- Keeps the outer ring of a thin ball bearing down in a plastic seat, in the swivel joint of a small robot leg.
- Datum: the bearing's axis and its upper face.
- Bearing: 32 mm outside. The fixed ring's face is free from 30 to 32 mm; shields lie 0.3 mm lower inside that. The turning inner ring ends at 27.2 mm.
- The seat's edge lies 0.1 mm below the bearing's face.
- Four pilot holes for 2 mm tapping screws, at radius 19 mm, 45° off the main axes.
- A turning part fills the middle to 26.6 mm across, and passes over everything from 2.3 mm above the datum.
- The surrounding shell leaves a radius of 24 mm.
- The joint sees a tilting moment of 0.56 N m.
- 0 to about 50 °C, dry.
- Twenty a year.

The tilt presses one side of the bearing down and lifts the other. The clamp holds it down all round only if it presses with more than 4 × 560 / 30 = 75 N in all, and it must keep pressing while the plastic creeps. A flat metal ring does this as a spring: the bearing stands 0.1 mm proud, so the ring dishes until its ears seat. I estimate 150 N, twice what is needed, to be tested. A bearing of this size may be up to 0.12 mm narrower than its nominal width, and would then not stand proud at all. So measure the step with the bearing in its seat, and face the seat's edge down until the step is 0.1 mm.

It is laser-cut from 1.5 mm aluminium sheet, countersunk and tumbled. At twenty a year no press tool would pay.

The band runs from 29.2 to 35.2 mm across. It covers the fixed ring's free face and stays 1 mm clear of the turning one. Four round ears, 3.2 mm in radius, carry the screws and end 22.2 mm from the axis, inside the shell. The heads are sunk, because the part passing above leaves only 0.8 mm over the ring.

The model, in CadQuery:

```python
"""Outer clamp ring."""

import cadquery as cq

TAP_CLEAR = 2.4
SUNK_SEAT = 4
CLAMP_T, CLAMP_W, CLAMP_EAR_R, CLAMP_SCREWS = 1.5, 3, 3.2, 4
OUTER_CLAMP_R, OUTER_SCREW_R = 16.1, 19  # the middle of the band, and the screws


def clamp_screws(workplane, radius):
    return workplane.polarArray(radius, 180 / CLAMP_SCREWS, 360, CLAMP_SCREWS)


def clamp_blank(band_r, screw_r):
    """A narrow band with an ear for each screw."""
    ears = clamp_screws(cq.Workplane("XY"), screw_r).circle(CLAMP_EAR_R).extrude(CLAMP_T)
    return (
        cq.Workplane("XY")
        .circle(band_r + CLAMP_W / 2)
        .extrude(CLAMP_T)
        .union(ears)
        .edges("|Z")
        .filter(lambda corner: abs(corner.Center().y) > CLAMP_W)
        .fillet(1)
        .faces(">Z")
        .workplane(origin=(0, 0, CLAMP_T))
        .hole(2 * band_r - CLAMP_W)
    )


band_r = OUTER_CLAMP_R
screw_r = OUTER_SCREW_R

top = clamp_blank(band_r, screw_r).faces(">Z").workplane(origin=(0, 0, CLAMP_T))
result = clamp_screws(top, screw_r).cskHole(TAP_CLEAR, SUNK_SEAT, 90)
```
